When a folded drone is pushed into a van, the ends of its arms hit first. Each needs a bumper.

1. Mounting face: flat and upright, 60 mm wide, from 47 mm below to 60 mm above the arm's axis. Datum: that face, on the arm's axis.
2. M3 threads in the face, 21 mm either side of the middle, at heights −15 and 33 mm.
3. The motor overhead reaches 27 mm ahead of the face, from a height of about 73 mm upward; toward the face its underside slopes down to 66.7 mm. It must not take the blow, and the bumper must stay below it.
4. Energy: up to 7 J on one bumper, from 53 kg at 0.5 m/s.
5. It stays out in sun, rain and crop chemicals, and should be easy to see.
6. 20,000 a year.

To stop 7 J before the motor touches, the bumper must stand well ahead of it and give way softly. Mine reaches 54 mm from the face at its upper edge, 27 mm beyond the motor. Over that stroke the mean force is 7 / 0.027 = 260 N. How evenly it crushes has to be tested.

I mould it in red TPU, which recovers after a knock. A solid block would be stiff and slow to cool, so the shape is a ring with an open front. The rim is about 8 mm thick at its root and 6 mm at its edge. A hollow hump with 3 mm walls fills the middle, to catch a post or a corner that would slip inside the ring.

The outline is 72 by 114 mm, which covers the edges of the mount except at its corners: the lower ones stand up to 5 mm outside the bevels, the upper ones up to 1.4 mm. They lie back at the face, where a flat wall doesn't reach. The four screws sit in the gap between hump and rim, on a 3 mm floor, where a driver reaches them but a wall doesn't.

The model, in build123d:

```python
"""Bumper. x points outward along the arm, z up; the origin is on the arm's axis, 46 mm behind the mounting face."""

import math
from build123d import *

CUT = Mode.SUBTRACT
DRAFT = 1.0
CLEAR = {3: 3.4, 4: 4.5, 5: 5.5, 6: 6.6, 8: 9.0}  # ISO 273 medium clearance holes
UP = (0, 0, 1)
BOTH = (1, -1)


def tan(degrees):
    return math.tan(math.radians(degrees))


def rect(u0, u1, v0, v1, radius=0):
    return [(u0, v0, radius), (u1, v0, radius), (u1, v1, radius), (u0, v1, radius)]


def octagon(u0, u1, v0, v1, bevel, radius=0):
    return [(u, v, radius) for u, v in ((u0 + bevel, v0), (u1 - bevel, v0), (u1, v0 + bevel), (u1, v1 - bevel),
                                        (u1 - bevel, v1), (u0 + bevel, v1), (u0, v1 - bevel), (u0, v0 + bevel))]


def grid(u, v):
    return [(a * u, b * v) for a in BOTH for b in BOTH]


def outline(corners, plane=Plane.XY, inset=0):
    """A sketch through corners (u, v, radius), drawn in all round by inset."""
    points = [Vector(c[0], c[1]) for c in corners]
    if sum(a.cross(b).Z for a, b in zip(points, points[1:] + points[:1])) < 0:
        return outline(corners[::-1], plane, inset)
    bends = []
    for k, point in enumerate(points):
        come, go = (point - points[k - 1]).normalized(), (points[(k + 1) % len(points)] - point).normalized()
        turn = math.atan2(come.cross(go).Z, come.dot(go))
        point += Vector(UP).cross(come + go) * inset / (1 + come.dot(go))
        radius = corners[k][2] if len(corners[k]) > 2 else 0
        reach = radius and max(radius - inset * math.copysign(1, turn), 0.5) * math.tan(abs(turn) / 2)
        bends.append((point - come * reach, point + go * reach, come, reach))
    edges = []
    for k, (start, end, come, reach) in enumerate(bends):
        edges.append(Edge.make_line(bends[k - 1][1], start))
        if reach:
            edges.append(Edge.make_tangent_arc(start, come, end))
    return plane * Face(Wire(edges))


def prism(corners, start, end, plane=Plane.XY, mode=Mode.ADD, inset=0):
    extrude(outline(corners, plane.offset(start), inset), end - start, dir=plane.z_dir, mode=mode)


def stack(corners, levels, plane=Plane.XY, mode=Mode.ADD):
    """One outline through levels (height, inset): drafts, chamfers and steps."""
    loft([outline(corners, plane.offset(height), inset) for height, inset in levels], ruled=True, mode=mode)


def pad(corners, start, end, plane=Plane.XY, mode=Mode.ADD, inset=0, draft=DRAFT, edge=0):
    """An extrusion that narrows by its draft from start to end, where it may have a chamfered edge."""
    depth = abs(end - start) - edge
    levels = [(start, inset), (start + math.copysign(depth, end - start), inset + depth * tan(draft))]
    stack(corners, levels + [(end, levels[1][1] + edge)] * bool(edge), plane, mode)


def pocket(corners, start, end, plane=Plane.XY, inset=0, draft=DRAFT, edge=0):
    pad(corners, start, end, plane, CUT, inset, draft, edge)


def boss(places, d, start, end, plane=Plane.XY, mode=Mode.ADD, draft=DRAFT):
    """Round bosses or cored holes, d across at start and narrower by the draft at end."""
    radii = [d / 2, d / 2 - abs(end - start) * tan(draft)][::1 if end > start else -1]
    with Locations(*[plane.location * Pos(u, v, (start + end) / 2) for u, v in places]):
        if draft:
            Cone(*radii, abs(end - start), mode=mode)
        else:
            Cylinder(d / 2, abs(end - start), mode=mode)


def rod(places, d, start, end, plane=Plane.XY, mode=Mode.ADD):
    boss(places, d, start, end, plane, mode, draft=0)


ACROSS = Plane.XZ  # sketches in x and z; its heights run toward -y
MOUNT_FRONT = 46
BUMPER_SCREWS = [(y, 9 + z) for y, z in grid(21, 24)]
BUMPER, BUMPER_RIM, BUMPER_FLOOR = octagon(-36, 36, -48, 66, 14, 14), 7, 3
BUMPER_SCOOP = [(100, 70), (99, 54, 6), (88, 45, 12), (84, -22, 14), (94, -37, 6), (92, -52), (120, -52), (120, 70)]
BUMPER_HUMP, HUMP_CREST, HUMP_END, HUMP_SLOPE, BUMPER_EDGE = rect(-15, 15, -31, 51, 4), rect(-11.5, 11.5, -16, 36, 3), 86, 7, 3


def bumper_hump(start, wall=0, mode=Mode.ADD):
    levels = ((BUMPER_HUMP, start, 0), (BUMPER_HUMP, HUMP_END - HUMP_SLOPE - wall, 1), (HUMP_CREST, HUMP_END - wall, 0))
    loft([outline(corners, Plane.YZ.offset(x), inset + wall) for corners, x, inset in levels], ruled=True, mode=mode)


def creases(part):
    """The edges at which a solid's faces don't run on smoothly."""
    normals = {}
    for face in part.faces():
        for edge in face.edges():
            normals.setdefault(edge, []).append(face.normal_at(edge @ 0.5) if edge.length > 0.01 else Vector(UP))
    return [edge for edge, (first, *others) in normals.items() if others and first.get_angle(others[0]) > 3]


with BuildPart() as bumper:
    pad(BUMPER, MOUNT_FRONT, 102, Plane.YZ)
    prism(BUMPER_SCOOP, -50, 50, ACROSS, CUT)
    pocket(BUMPER, 102, MOUNT_FRONT + BUMPER_FLOOR, Plane.YZ, inset=BUMPER_RIM)
    fillet([edge for edge in creases(bumper.part) if edge.center().X > HUMP_END - HUMP_SLOPE], BUMPER_EDGE)
    bumper_hump(MOUNT_FRONT + BUMPER_FLOOR)
    bumper_hump(MOUNT_FRONT, BUMPER_FLOOR, CUT)
    rod(BUMPER_SCREWS, CLEAR[3], MOUNT_FRONT, MOUNT_FRONT + BUMPER_FLOOR, Plane.YZ, CUT)

result = bumper.part
```
